On a log grapple, each jaw pivot turns on a 70 mm pin between two welded jaw faces. Between each jaw face and the 120 mm end face of the fixed boss there is a gap of nominally 3 mm, which varies with welding. This part fills the gap to leave 0.5 mm of float and takes the side thrust, at worst half the rated load, 34 kN. The boss face is open up to 82 mm diameter for a seal, and the smallest jaw face is 98 mm across. It is greased but sees grit. There are 2,400 such gaps a year, and the fitter measures each one at assembly.

Because the gap differs at every pivot, the part is a flat washer cut from strip of several thicknesses, 0.5 to 3 mm, which the fitter stacks. The nominal one is 2.5 mm.

It is laser cut from hard spring-steel strip and deburred. The strip is already hard, so nothing warps in heat treatment, and one outline serves every thickness without a press tool.

The bore is 70.5 mm, so the washer drops into line and stays captive on the pin. The outside, 105 mm, covers the smaller jaw face and stays inside the boss. The thrust bears between 82 and 98 mm diameter, about 2,260 mm²: 34,000 / 2,260 = 15 MPa.

CAD program (FreeCAD, mm):

```python
"""Pivot shim."""

import FreeCAD as App
import Part
from FreeCAD import Vector

PIVOT_D = 70
SIDE_GAP, END_FLOAT = 3, 0.5  # on each side of a boss or eye: room for what welding leaves, and what the shims leave of it
SHIM_T = SIDE_GAP - END_FLOAT
SHIM_PLAY = 0.5
PIVOT_SHIM_D = 105
d = PIVOT_SHIM_D
size = PIVOT_D

shim = Part.makeCylinder(d / 2, SHIM_T)
shim = shim.cut(Part.makeCylinder((size + SHIM_PLAY) / 2, SHIM_T + 2, Vector(0, 0, -1)))

result = shim
Part.show(result)
```
